Four M3 x 20 button-head screws clamp a carbon propeller to its motor. Their small heads must not bear on the laminate itself, so something has to go between.

- The propeller's hub is 10 mm thick and about 35 mm across on top. It has a 10 mm bore and four holes on a 23 mm circle.
- The screws need at least 6 mm of thread in the motor below the hub.
- The motor's 10 mm pilot ends inside the hub.
- The rotor gives 65 N and 2.4 N m at up to 3,500 rpm, so the part must not upset the balance.
- Propellers are taken off and refitted by hand for transport.
- 480 a year.

Bare heads would press on about 70 mm² of laminate. A disc of 32 mm with a 10 mm bore spreads the same clamp force over some 690 mm², ten times as much, and stays inside the hub's edge.

Thickness is bounded by the screws: 20 mm less 10 of hub and 3 of disc leaves 7 mm of thread. At 3 mm in 7075 the disc is stiff enough to join the four heads into one ring of pressure.

It is turned from bar, so it is round about its bore, and the four 3.4 mm holes are drilled in a jig, evenly spaced for balance. A 0.8 mm chamfer takes the sharp edge off the top for bare hands and still leaves the screw heads a full flat seat.

The model, in CadQuery:

```python
"""Propeller disc."""

import cadquery as cq

CLEAR = {3: 3.4, 4: 4.5}
BOSS_D = 32
PILOT_D = 10
PROP_PCD = 23
DISC_T = 3
DISC_EDGE = 0.8

result = (
    cq.Workplane("XY")
    .circle(BOSS_D / 2)
    .extrude(DISC_T)
    .faces(">Z")
    .edges()
    .chamfer(DISC_EDGE)
    .faces("<Z")
    .workplane(origin=(0, 0, 0))
    .hole(PILOT_D)
    .faces("<Z")
    .workplane(origin=(0, 0, 0))
    .polarArray(PROP_PCD / 2, 45, 360, 4)
    .hole(CLEAR[3])
)
```
